An optical encoder rides on the end of a motor shaft, on bearings of its own. One piece must keep its body from turning, yet let it follow the shaft as that grows by about 0.1 mm, tilts and shifts slightly. Datum: the shaft axis, X across, Y up.

- Fixed side: two posts with M2.5 threads at X ±23.5 mm.
- Encoder side: a boss 17.6 mm across, which passes through the piece, and round it a flat land 27 mm across with M2 threads at Y ±11.2 mm. The land faces the posts.
- The body must be adjustable by 6 degrees either way at assembly, then locked.
- Bearing drag is a few mN m. One count is 0.045 degrees, and the body must not turn by a noticeable part of that.
- Stay within 28 mm of the axis, and clear of the cover's four round bosses. Each is 9.7 mm across and centred 27.5 mm from the axis, at 60, 150, 240 and 330 degrees from X, seen from the encoder's end.
- About 95 C, for the motor's life.
- 20,000 a year.

A flat spring does this in one piece: thin, so it bends along the axis, and wide in its own plane, so it resists turning. I blank it from hard 301 stainless strip, 0.3 mm thick.

It works as a gimbal. Two ears on X lead through 6 mm necks to a square frame of 35 mm. Two more necks, on Y, lead in to a ring that is screwed to the encoder's land. The frame's arms are 2 mm wide, so each is (2 / 0.3)² = 44 times stiffer in the plane than out of it. Tilt about either axis and axial growth bend the arms; turning loads them edgewise. So does a sideways shift, at about 550 N/mm: 0.01 mm puts some 6 N on the encoder's bearings, which is little for their size.

The ring is 27 mm across, like the land, and clears the frame by 2 mm on X. Its 17.7 mm bore fits round the boss. Slots in the ears, 2.9 mm wide, follow the 23.5 mm radius for 6 degrees either way. But at the full 6 degrees one way, frame corners of 3 mm radius would come within 0.1 mm of the cover's bosses, which is less than the play of the screws and the cover, so the spring could touch them. The frame's corners therefore have a radius of 6 mm outside, and so 4 mm inside; that leaves over 0.8 mm. The inner corners have a radius of at least 0.8 mm, which keeps cracks from starting there.

The part in FreeCAD (millimetres):

```python
"""Encoder spring."""

import math

import FreeCAD as App
import Part
from FreeCAD import Vector

M25_CLEAR = 2.9
M2_CLEAR = 2.2
BOSS_D = 17.6
SPRING_T = 0.3
SPRING_HALF = 17.5
SPRING_ARM = 2
SPRING_NECK = 6
SPRING_CORNER = 6  # with 3, the frame turned by 6 degrees could touch the cover's bosses
SPRING_ROOT = 0.8
SPRING_SCREW_R = 11.2
EAR_R = 23.5
EAR_OUT = 26.5
EAR_W = 11
EAR_SWING = 6
LAND_R = 13.5
SPRING_BORE = BOSS_D + 0.1


def turned(u, v, degrees):
    """The point (u, v), turned about the origin."""
    c, s = math.cos(math.radians(degrees)), math.sin(math.radians(degrees))
    return u * c - v * s, u * s + v * c


def circle_of(pcd, count, first=0):
    return [turned(pcd / 2, 0, first + k * 360 / count) for k in range(count)]


SPRING_HOLES = circle_of(2 * SPRING_SCREW_R, 2, 90)


def upright_edges(shape):
    return [e for e in shape.Edges if abs(e.CenterOfMass.z - SPRING_T / 2) < 1e-6]


def plate(length, width, x=0):
    """A sheet of the spring's thickness, centred on (x, 0)."""
    return Part.makeBox(length, width, SPRING_T, Vector(x - length / 2, -width / 2, 0))


def rounded_plate(length, width, radius, x=0):
    sheet = plate(length, width, x)
    return sheet.makeFillet(radius, upright_edges(sheet))


def arc_slot(middle):
    """A slot along the ears' circle, EAR_SWING to each side of the angle middle."""
    r = M25_CLEAR / 2
    start, end = middle - EAR_SWING, middle + EAR_SWING

    def arc(*points):
        return Part.Arc(*[Vector(*turned(*p), 0) for p in points]).toShape()

    outline = Part.Wire([
        arc((EAR_R + r, 0, start), (EAR_R + r, 0, middle), (EAR_R + r, 0, end)),
        arc((EAR_R + r, 0, end), (EAR_R, r, end), (EAR_R - r, 0, end)),
        arc((EAR_R - r, 0, end), (EAR_R - r, 0, middle), (EAR_R - r, 0, start)),
        arc((EAR_R - r, 0, start), (EAR_R, -r, start), (EAR_R + r, 0, start)),
    ])
    return Part.Face(outline).extrude(Vector(0, 0, SPRING_T))


def spring_section():
    """A square gimbal: two necks lead out to the ears and two in to the ring, so that it gives along the shaft and in tilt, but is stiff sideways and round the shaft."""
    inside = SPRING_HALF - SPRING_ARM
    # The land's seam lies in the neck, clear of the windows
    land = Part.makeCylinder(LAND_R, SPRING_T).rotated(Vector(0, 0, 0), Vector(0, 0, 1), 90)
    gaps = rounded_plate(2 * inside, 2 * inside, SPRING_CORNER - SPRING_ARM)
    gaps = gaps.cut(land).cut(plate(SPRING_NECK, 2 * SPRING_HALF))
    windows = []
    for window in gaps.Solids:
        corners = [e for e in upright_edges(window) if abs(abs(e.CenterOfMass.x) - SPRING_NECK / 2) < 1e-4]
        windows.append(window.makeFillet(SPRING_ROOT, corners))

    frame = rounded_plate(2 * SPRING_HALF, 2 * SPRING_HALF, SPRING_CORNER)
    ears = [rounded_plate(2 * (EAR_OUT - EAR_R), EAR_W, 1.5, x) for x in (EAR_R, -EAR_R)]
    frame = frame.multiFuse([plate(2 * EAR_R, SPRING_NECK), *ears]).removeSplitter()
    roots = [e for e in upright_edges(frame) if abs(abs(e.CenterOfMass.y) - SPRING_NECK / 2) < 1e-4]
    frame = frame.makeFillet(SPRING_ROOT, roots)

    bore = Part.makeCylinder(SPRING_BORE / 2, SPRING_T)
    holes = [Part.makeCylinder(M2_CLEAR / 2, SPRING_T, Vector(x, y, 0)) for x, y in SPRING_HOLES]
    # Slots for the fine setting of the commutation
    slots = [arc_slot(middle) for middle in (0, 180)]
    return frame.cut([*windows, bore, *holes, *slots])


result = spring_section()
Part.show(result)
```
